A crimped contact is pushed into a solar connector from behind, and this part follows it along the lead and must stop it from backing out, even if an 80 N tug reaches the contact. The lead's jacket is 5.7 mm across, the contact's collar 7.2 mm, and the polycarbonate bore round them narrows from 9.2 mm at the open end to 8.9 mm at the collar's rear face, where the part comes to rest. Four go into every inverter, 1,200,000 a year, for outdoor use at -40 to 65 °C, and nobody needs to take them out again.

A flat toothed ring does this without any feature in the plastic bore. Going in, its teeth lean back; pulled the other way, they dig in. Stainless 301 in spring temper resists corrosion and springs back at 0.25 mm thickness, and one stamping makes the whole part.

The hole is 5.9 mm, so the ring slides over the jacket but can't pass the collar. Six teeth, 2 mm wide, measure 9.0 mm across their flat tips against a bore of 8.9 mm. Their corners reach further and bite about 0.13 mm.

The collar supports the ring almost out to the roots, so each tooth bends over only 0.85 mm. At 80 N each carries 13.3 N: 13.3 x 0.85 / 0.0208 mm³ = 540 MPa, well within spring-temper 301. Whether the plastic holds the teeth as well has to be tested.

The model, in build123d:

```python
"""PV clip. A toothed ring behind the contact's collar; it slides along the lead, its teeth lean back as it goes in, and bite the bore."""

from build123d import *

DC_CABLE = 5.7
STAR_T = 0.25
STAR_TIP = 4.5
STAR_ROOT = 3.65
STAR_HOLE = DC_CABLE + 0.2


def rounded(corners):
    """An outline from (x, y, radius) corners."""
    with BuildSketch() as sketch:
        Polygon(*[(x, y) for x, y, _ in corners], align=None)
        for x, y, radius in corners:
            fillet(sketch.vertices().sort_by_distance((x, y))[0], radius)
    return sketch.sketch


STAR_OUTLINE = [(*[round(v, 3) for v in tuple(Vector(x, y).rotate(Axis.Z, a))[:2]], 0.15) for a in range(0, 360, 60) for x, y in ((STAR_ROOT, -1), (STAR_TIP, -1), (STAR_TIP, 1), (STAR_ROOT, 1))]

with BuildPart() as part:
    with BuildSketch():
        add(rounded(STAR_OUTLINE))
        Circle(STAR_HOLE / 2, mode=Mode.SUBTRACT)
    extrude(amount=STAR_T)

result = part.part
```
